The cables of a robot's lift run in a plastic drag chain beside the column. This part holds the chain's fixed end on the column's side.

- The wall is 6 mm steel and flat; it can be tapped but not reached from behind.
- The chain hangs down from here, 50 mm wide, its middle 30 mm out from the wall. Its end link shows a flat back, square to the wall, with two M5 inserts 24 and 44 mm out, at one height.
- A cable duct on the same wall begins 70 mm behind that back.
- The moving chain tugs with up to 50 N in any direction.
- Cables enter the link from above, so that side must stay open.
- Quantity: 100 a year.

Wall and chain back stand square to each other, so an angle with one bend joins them. It is laser-cut from 3 mm DC01 and bent to a 3 mm inside radius.

The upright leg reaches 56 mm from the wall and backs the whole chain, whose far edge is at 55 mm. Two 5.5 mm holes match the inserts. The foot is 38 mm long and stops 32 mm short of the duct. Its two 6.6 mm holes, 24 mm apart, take M6 screws into the tapped wall; they sit 24 mm behind the chain's back, where a key still passes the leg.

The bracket is 48 mm high. Pulled the weak way, 50 N at 44 mm bends a section of 48 x 3 mm: 2,200 / 72 = 31 MPa. Nothing lies over the link, so the cables drop straight in.

CAD program (FreeCAD, mm):

```python
"""Drag bracket."""

import math

import FreeCAD as App
import Part
from FreeCAD import Vector

CLEAR = {3: 3.4, 4: 4.5, 5: 5.5, 6: 6.6, 8: 9, 10: 11, 12: 13.5, 16: 17.5}


def grid_of(us, vs):
    return [(u, v) for u in us for v in vs]


def both(size, middle=0):
    return (middle - size, middle + size)


COLUMN_HALF = 150
DRAG_Y = -180
DRAG_HOLES, DRAG_BRACKET_T, DRAG_BRACKET_HOLES = both(10, DRAG_Y - 4), 3, grid_of([-24], both(12))
DRAG_BRACKET = [(0, -56), (0, 0), (-38, 0)]


def on_front(points, x=0):
    return [Vector(x, y, z) for y, z in points]


def on_far(points, y=0):
    return [Vector(x, y, z) for x, z in points]


def drill(shape, places, direction, d, depth):
    return shape.cut([Part.makeCylinder(d / 2, depth, place, direction) for place in places])


def folded(points, thickness, radius, z):
    """The section of a sheet with one square bend, its legs along -y and -x; the radius is inside."""
    (x, low), (_, y), (left, _) = points
    outer = radius + thickness
    cx, cy = x - outer, y - outer
    s = math.sqrt(0.5)

    a = Vector(x, low, z)
    b = Vector(x, cy, z)
    c = Vector(cx, y, z)
    d = Vector(left, y, z)
    e = Vector(left, y - thickness, z)
    f = Vector(cx, y - thickness, z)
    g = Vector(x - thickness, cy, z)
    h = Vector(x - thickness, low, z)

    edges = [
        Part.LineSegment(a, b),
        Part.Arc(b, Vector(cx + outer * s, cy + outer * s, z), c),
        Part.LineSegment(c, d),
        Part.LineSegment(d, e),
        Part.LineSegment(e, f),
        Part.Arc(f, Vector(cx + radius * s, cy + radius * s, z), g),
        Part.LineSegment(g, h),
        Part.LineSegment(h, a),
    ]
    return Part.Face(Part.Wire([edge.toShape() for edge in edges]))


bracket = folded(DRAG_BRACKET, DRAG_BRACKET_T, DRAG_BRACKET_T, -24).extrude(Vector(0, 0, 48))
bracket = drill(bracket, on_far(DRAG_BRACKET_HOLES), Vector(0, -1, 0), CLEAR[6], DRAG_BRACKET_T)
bracket = drill(bracket, on_front([(y + COLUMN_HALF, 0) for y in DRAG_HOLES]), Vector(-1, 0, 0), CLEAR[5], DRAG_BRACKET_T)

result = bracket
Part.show(result)
```
